- The bed of a shop press is two steel channels standing either side of its posts. This part keeps them at the right distance where an M12 bolt draws them together.
- Distance between the channels' flat inner faces: 83 mm, so that they slide freely on 80 mm posts.
- The bolt passes through 13 mm holes in both channels, and through this part.
- A post's face stands 15 mm to one side of the bolt's axis and must not be touched when the bed is centred.
- Clamping force: about 40 kN. The pressing force does not pass through here.
- Handled with oily gloves, in damp rooms.
- Two per press, 6,000 a year.

This is a sawn piece of tube, 25 mm outside with a 5 mm wall and 83 mm long, in S235 with zinc plating. Only the length matters to the bed, so the saw cut is the one dimension to watch.

The 15 mm bore drops easily over an M12 bolt and is wider than the 13 mm holes, so a centred tube bears on the channel with its whole end face. The section is 314 mm², and 40 kN puts 127 MPa into it, about half the steel's yield.

Outside, 25 mm leaves 2.5 mm to the post. That is enough to lower the bed freely, and little enough for the tube to act as a side stop that keeps the bed roughly centred.

The part in FreeCAD (millimetres):

```python
"""Bed spacer."""

import FreeCAD as App
import Part
from FreeCAD import Vector

BED_GAP = 83
SPACER = (25, 5, BED_GAP)

d, wall, length = SPACER
outer = Part.makeCylinder(d / 2, length)
bore = Part.makeCylinder(d / 2 - wall, length)
result = outer.cut(bore)
Part.show(result)
```
